Two facing jaws catch a blown-in M3 x 8 pan head screw (head 5.6 mm) and hold it upright until a bit pushes it through. Design one; 600 a year.

Heights are from the jaws' tip, distances from the screw's axis.
- The jaw turns on a 2.5 mm pin at 7 out, height 33, in a nose body 10 mm thick.
- The closed jaw rests against the body's stem, 5.2 out, heights 18 to 30. Above that the body is 9.6 out.
- A 4 mm spring at height 42.5 pushes the jaw's tail outward with 8.7 N.
- Screws drop from a 7.6 mm outlet ending at height 13.5.
- An 8 mm inlet leaves the axis at height 20 and rises forward, 30 degrees from vertical.
- The point must stand at least 3 mm out before the jaws open.
- The jaws stop 2.7 mm above the work and must let the head pass.

Each screw scrapes through, so the jaw is 420 stainless steel, milled soft, hardened and polished. The main inside corners have radii of 0.5 and 1.5 mm.

The pocket starts as an 8.6 mm funnel round the outlet and narrows to 6 mm. The head then rests on a ramp, 35 degrees from vertical, above a 3.2 mm throat. The point stands 3.7 mm out. To pass the head, each jaw's throat edge must move out by √(2.8² − 1.6²) = 2.3 mm, about 4 degrees at 33 mm from the pin. The spring closes the pocket with 8.7 x 9.5 / 28.4 = 2.9 N, so the bit opens it easily.

Two cheeks straddle the nose body in a 10.3 mm channel; at 16 mm overall, each is 2.85 thick. The channel's floor, 5.2 mm out, meets the stem and centres the pocket. The cheeks are cut back to 4.5 mm from the axis to clear the inlet. The pin hole is 2.65 mm, and a 1 mm deep seat keeps the spring in place.

The model, in CadQuery:

```python
"""Jaw. One half of the screw pocket, with two cheeks that straddle the nose body and a sprung tail."""

from math import cos, radians, sin
import cadquery as cq

nose_stem_half = 5.2
screw_way_d = 6
pivot_x = 7
pivot_z = 33
pivot_hole_d = 2.65
jaw_t, jaw_out, jaw_h, jaw_knee_z, jaw_split = 16, 13, 46, 28, 0.02
jaw_neck_half, jaw_neck_z, jaw_taper_z = 5, 12, 18
jaw_tip_d, jaw_nipple_d = 9, 5.5
jaw_nipple_h = 1.5
jaw_vee = [(jaw_split, 19), (4.5, 24.5), (4.5, 36.5), (11, 39)]
jaw_channel_w, jaw_channel_r, jaw_root_r = 10.3, 1.5, 0.5
jaw_channel = [(nose_stem_half, 16.3), (11, 28.5)]  # floor and lower end of each step
jaw_seat_z, jaw_ramp_angle, jaw_throat_d = 4.6, 35, 3.2
jaw_ramp_way = cq.Vector(-sin(radians(jaw_ramp_angle)), 0, -cos(radians(jaw_ramp_angle)))
jaw_funnel_z, jaw_mouth_z, jaw_mouth_d = 9.5, 14.5, 8.6
jaw_spring_z = 42.5
jaw_spring_hole = 4.4
jaw_spring_in_jaw = 1


def turned(points):
    """A body of revolution about z from (radius, z) corners."""
    return cq.Workplane("XZ").polyline(points).close().revolve(360, (0, 0), (0, 1))


jaw_outline = [(jaw_split, 0), (jaw_neck_half, 0), (jaw_neck_half, jaw_neck_z), (jaw_out, jaw_knee_z), (jaw_out, jaw_h),
               (jaw_channel[1][0], jaw_h), *reversed(jaw_vee)]

tail = jaw_channel[1][0]
side = (
    cq.Workplane("XZ")
    .polyline(jaw_outline).close()
    .extrude(jaw_t / 2, both=True)
    .edges("|Y")
    .edges(cq.selectors.NearestToPointSelector((jaw_vee[-1][0], 0, jaw_vee[-1][1])))
    .fillet(jaw_channel_r)
)

half = [(jaw_neck_half, 0), (jaw_neck_half, jaw_neck_z), (jaw_t / 2, jaw_taper_z), (jaw_t / 2, jaw_h)]
front = (
    cq.Workplane("YZ")
    .polyline(half + [(-y, z) for y, z in reversed(half)]).close()
    .extrude(jaw_out)
)
part = side.intersect(front)

part = part.cut(
    turned([(jaw_nipple_d / 2, 0), (jaw_out, 0), (jaw_out, jaw_neck_z), (jaw_tip_d / 2, jaw_neck_z),
            (jaw_tip_d / 2, jaw_nipple_h), (jaw_nipple_d / 2, jaw_nipple_h)])
)

for floor, start in jaw_channel:
    channel = (
        cq.Workplane("YZ")
        .center(0, start + jaw_h / 2)
        .rect(jaw_channel_w, jaw_h)
        .extrude(floor)
        .edges("|X").fillet(jaw_channel_r)
        .faces(">X").edges().fillet(jaw_root_r)
    )
    part = part.cut(channel)

throat = cq.Workplane("XY").circle(jaw_throat_d / 2).extrude(jaw_seat_z)
part = part.cut(throat)

seat = cq.Workplane("XY", origin=(0, 0, jaw_seat_z)).circle(screw_way_d / 2).val()
ramp = cq.Solid.extrudeLinear(seat, [], jaw_ramp_way * (jaw_seat_z / -jaw_ramp_way.z))
part = part.cut(cq.Workplane(obj=ramp))

part = part.cut(
    turned([(0, jaw_seat_z), (screw_way_d / 2, jaw_seat_z), (screw_way_d / 2, jaw_funnel_z), (jaw_mouth_d / 2, jaw_mouth_z),
            (jaw_mouth_d / 2, jaw_taper_z), (0, jaw_taper_z)])
)

pivot_hole = (
    cq.Workplane("XZ")
    .center(pivot_x, pivot_z)
    .circle(pivot_hole_d / 2)
    .extrude(jaw_t / 2, both=True)
)
spring_hole = (
    cq.Workplane("YZ", origin=(tail, 0, jaw_spring_z))
    .circle(jaw_spring_hole / 2)
    .extrude(jaw_spring_in_jaw)
)

result = part.cut(pivot_hole).cut(spring_hole)
```
